One design must serve four places, two on each side of a carrier for 25 silicon wafers, 200 mm in diameter. It keeps them apart when they stand upright and carries them when they lie level.

Measure x from the wafers' axis outward and z up from it. End frames are 185.2 mm apart. Their M2 countersunk screws enter 3.1 mm at x 98.1: at z 30.5 and 40.5 for the upper place, and z −12.5 and −22.5 for the lower. Slots have 6.35 mm pitch, in a row centred between the frames, with floors at x 101.6 and 1.5 to 1.9 mm wide.

With the carrier on end, each 53 g wafer must lie level within 0.25 mm. It also rests on other supports, which centre it and whose faces are 0.9 mm below the slots' middles. The piece goes through 550 °C bakes and ultrasonic baths and must not hold liquid. We need 1,200 a year.

Levelness decides the slot. The rim reaches 8.4 mm past the tooth tips near the axis, but only about 6.1 mm at the upper piece. An 8° flank would put those points 0.3 mm apart in height. So in one half the slot becomes parallel from 5.5 mm deep, with flat shelves 0.9 mm from its middle. The other half keeps the 8° flare. Turning the lower piece over brings both shelved lands toward the axis, and the evenly spaced screws allow it.

The piece is 316L flat bar, 13 × 30 mm, milled. Slots 10 mm deep meet a 10 mm pocket from behind, leaving two 3.5 mm lands. Liquid and sound pass through, and the cutters stay short.

The end walls are 4 mm thick and tapped right through into the pocket, so the threads drain. Ridged tips with 0.3 mm crests and 0.7 mm bevels at both mouths lead the wafer in.

The model, in CadQuery:

```python
"""Comb. Here x runs outward from the tips of the teeth, 91.6 mm from the wafers' axis, and z up from the bar's middle.

It is drawn as in the upper place, its middle 35.5 mm above that axis. The lower piece is turned over about x, its middle 17.5 mm below.
"""

from math import radians, tan
import cadquery as cq

SLOTS, PITCH = 25, 6.35
END_TO_SLOT = 25.4  # from each end of the carrier to the middle of the nearest slot
SLOT_DEPTH, ROOT_R, FLANK_ANGLE = 10, 0.9, 8
THROAT_DEPTH = 3.5  # the flanks run parallel from the ridge to this depth
CREST, RIDGE_ANGLE = 0.3, 30  # each tooth's tip is a ridge that steers a leaning wafer in
SHELF_DEPTH = 5.5  # beyond it the lands beside the wafers' axis are flat shelves, on which they lie level
BEVEL = 0.7  # at both mouths; inside the pocket the slots' edges are only tumbled
ROOT_DEPTH = SLOT_DEPTH - ROOT_R
THROAT = ROOT_R + (ROOT_DEPTH - THROAT_DEPTH) * tan(radians(FLANK_ANGLE))  # half width
VEE_DEPTH = (PITCH - CREST) / 2 / tan(radians(RIDGE_ANGLE))
SLOT_SPAN = (SLOTS - 1) * PITCH
LENGTH = SLOT_SPAN + 2 * END_TO_SLOT
SCREW_D = 2
NOSE = 6
FRAME_T = 3
CAP_L = LENGTH - 2 * NOSE
COMB_L, COMB_W, COMB_T = CAP_L - 2 * FRAME_T, 30, 13
LAND, END_WALL = 3.5, 4
POCKET_DEPTH, POCKET_R, POCKET_FLOOR_R = 10, 2.5, 1
COMB_SCREWS = (-5, 5)


def flank(flare_depth):
    """Depth and half width at the corners of a slot that narrows down to this depth."""
    return [(0, THROAT), (THROAT_DEPTH, THROAT), *[(depth, ROOT_R) for depth in sorted({flare_depth, ROOT_DEPTH})]]


def pocketed_bar(lower_land, upper_land, screws):
    """A bar pocketed from behind, so that its slots and threads break through and drain."""
    pocket = (
        cq.Workplane("YZ", origin=(COMB_T - POCKET_DEPTH, 0, (lower_land - upper_land) / 2))
        .rect(COMB_L - 2 * END_WALL, COMB_W - lower_land - upper_land)
        .extrude(POCKET_DEPTH)
        .edges("|X")
        .fillet(POCKET_R)
        .faces("<X")
        .edges()
        .fillet(POCKET_FLOOR_R)
    )
    holes = (
        cq.Workplane("XZ")
        .pushPoints([(COMB_T / 2, z) for z in screws])
        .circle(SCREW_D / 2)
        .extrude(COMB_L, both=True)
    )
    return cq.Workplane("XY").box(COMB_T, COMB_L, COMB_W, centered=(False, True, True)).cut(pocket).cut(holes)


def in_row(cutter):
    """The cutter repeated at every slot."""
    return cq.Workplane("XY").rarray(PITCH, PITCH, 1, SLOTS).eachpoint(lambda loc: cutter.val().moved(loc))


def vees(depth):
    """The vees between the ridges of teeth whose crests lie at this depth."""
    vee = (
        cq.Workplane("XY")
        .polyline([(depth, (CREST - PITCH) / 2), (depth + VEE_DEPTH, 0), (depth, (PITCH - CREST) / 2)])
        .close()
        .extrude(COMB_W / 2, both=True)
    )
    return in_row(vee)


comb = pocketed_bar(LAND, LAND, COMB_SCREWS)
for way, flare_depth in ((1, ROOT_DEPTH), (-1, SHELF_DEPTH)):
    side = flank(flare_depth)
    slot = (
        cq.Workplane("XY")
        .polyline([(x, -y) for x, y in side])
        .threePointArc((SLOT_DEPTH, 0), (ROOT_DEPTH, ROOT_R))
        .polyline(side[-2::-1], includeCurrent=True)
        .close()
        .extrude(way * COMB_W / 2)
    )
    comb = comb.cut(in_row(slot))

mouths = cq.selectors.BoxSelector(
    (BEVEL, -SLOT_SPAN / 2 - PITCH, -COMB_W),
    (SLOT_DEPTH + BEVEL, SLOT_SPAN / 2 + PITCH, COMB_W),
)
comb = comb.faces("<Z or >Z").edges(mouths).chamfer(BEVEL)

result = comb.cut(vees(0))
```
